A small safety valve protects the delivery side of a CO2 regulator. This is its outer part, which joins it to the regulator and holds everything else.

- It screws into an Rc1/8 port, with its tip about 6.5 mm deep, and is tightened with a spanner.
- Inside moves a stem with a 7.2 mm head. Under the head is an O-ring of 3 x 1.5 mm, held by a 3.8 mm bead below it.
- The O-ring must seal about 5.6 mm across, so that the spring lets it open at 5.2 bar.
- The spring is 7.2 mm outside. It is shut in by a threaded plug, M10 x 1 and 8 mm long, whose inner face is 13.5 mm above the underside of the closed head. The plug may be set 1 mm deeper.
- The stem lifts up to 3 mm. The gas, about 8 g/s at 5.5 bar, must leave sideways, not past the plug.
- It is visible and gets wet. 20,000 a year.

Everything inside lies on one axis, so this is a turned part: brass, from 13 mm hexagon bar, chromed for looks and damp. A 5 mm band of the hexagon is left for the spanner and the rest is turned to 12.8 mm.

The 9 mm hole is the core for the M10 x 1 thread and also gives the spring and head their room. Its drill leaves a cone at the bottom, and that cone is the valve's seat. The inlet through it is 5 mm: the bead enters it, and the O-ring rests on the cone just outside its edge, where it seals about 5.6 mm across.

The thread is tapped 12 mm deep for an 8 mm plug, which leaves room to adjust.

Two 4 mm holes low in the side let the gas out. Together they have 25 mm². That is more than the inlet's 20, but gas swells as its pressure falls, so the areas alone don't settle it. To leave through them, 8 g/s needs about 0.6 bar in the housing (at 20 °C, with a flow coefficient of 0.7). The flow past the seat at 5.5 bar drops only when the housing holds more than about 2.5 bar, so they don't throttle it. The R1/8 stud seals in its thread with sealant.

The part in CadQuery (millimetres):

```python
"""Relief housing. z = 0 at the shoulder above the stud, and the plug's end is up; the underside of the closed head is at z = 2.5."""

from math import cos, radians, tan
import cadquery as cq

PIPE_EIGHTH = (9.73, 0.907)  # R1/8
PIPE_TAPER, GAUGE_LENGTH = 1 / 16, {PIPE_EIGHTH: 4}  # a stud has its nominal diameter this far from its tip
CAP_THREAD = (10, 1)
CORE = {CAP_THREAD: 9}  # core holes
POINT = tan(radians(31))  # height of a drill's point over its radius
BREAK = 0.3
BODY_D = 58
PORT_GRIP = {PIPE_EIGHTH: 6.5}  # depth of a stud's tip when it is tight, give or take half a turn
TIP_AT = {thread: BODY_D / 2 - grip for thread, grip in PORT_GRIP.items()}
RELIEF_AT, RELIEF_D, RELIEF_AF, RELIEF_L, RELIEF_HEX = 31, 12.8, 13, 24, (10.5, 15.5)  # the hexagon from, to
RELIEF_STUD, RELIEF_INLET, RELIEF_FLOOR, RELIEF_TAP = RELIEF_AT - TIP_AT[PIPE_EIGHTH], 5, 2.5, 12
RELIEF_VENT_D, RELIEF_VENT_Z, RELIEF_VENT_TURNS = 4, 5.5, (75, 155)


def turned(*outline):
    """A solid about Z from (diameter, z) corners, closed along the axis."""
    corners = [(0, outline[0][1]), *outline, (0, outline[-1][1])]
    points = [(d / 2, z) for d, z in dict.fromkeys(corners)]
    return cq.Workplane("XZ").polyline(points).close().revolve(360, (0, 0, 0), (0, 1, 0))


def hexagon(flats, low, high):
    """A length of hexagon bar with both ends chamfered at 30 degrees."""
    corners = flats * 1.2
    drop = (corners - flats + BREAK) / 2 * tan(radians(30))
    return (
        cq.Workplane("XY")
        .workplane(offset=low)
        .polygon(6, flats / cos(radians(30)))
        .extrude(high - low)
        .intersect(turned((flats - BREAK, low), (corners, low + drop), (corners, high - drop), (flats - BREAK, high)))
    )


def thread_d(thread, along):
    """A male thread's diameter this far from its tip."""
    return thread[0] + PIPE_TAPER * (along - GAUGE_LENGTH[thread])


def stud(thread, tip, shoulder):
    """Outline of a male thread from its chamfered tip to the relief at its shoulder."""
    pitch, length = thread[1], shoulder - tip
    ramp, end = 0.7 * pitch, length - 1.1 * max(pitch, 1)
    first, last = thread_d(thread, ramp), thread_d(thread, end - ramp)
    corners = [(first - 2 * ramp, 0), (first, ramp), (last, end - ramp), (last - 2 * ramp, end), (last - 2 * ramp, length)]
    return [(d, tip + along) for d, along in corners]


def drilled(d, depth):
    """A drilled hole from z = 0 downward."""
    return turned((d, 1), (d, -depth), (0, -depth - d / 2 * POINT))


def tapped(thread, depth, drill):
    return drilled(CORE[thread], drill).union(turned((thread[0], 1), (thread[0], -depth)))


housing = (
    turned(
        *stud(PIPE_EIGHTH, -RELIEF_STUD, 0),
        (RELIEF_D - 1, 0),
        (RELIEF_D, 0.5),
        (RELIEF_D, RELIEF_L - 0.5),
        (RELIEF_D - 1, RELIEF_L),
    )
    .union(hexagon(RELIEF_AF, *RELIEF_HEX))
    .cut(tapped(CAP_THREAD, RELIEF_TAP, RELIEF_L - RELIEF_FLOOR).translate((0, 0, RELIEF_L)))
    .cut(turned((RELIEF_INLET, -RELIEF_STUD), (RELIEF_INLET, RELIEF_FLOOR)))
)

vent = (
    cq.Workplane("YZ", origin=(RELIEF_D / 4, 0, RELIEF_VENT_Z))
    .circle(RELIEF_VENT_D / 2)
    .extrude(RELIEF_D / 2)
)
for turn in RELIEF_VENT_TURNS:
    housing = housing.cut(vent.rotate((0, 0, 0), (0, 0, 1), turn))

result = housing
```
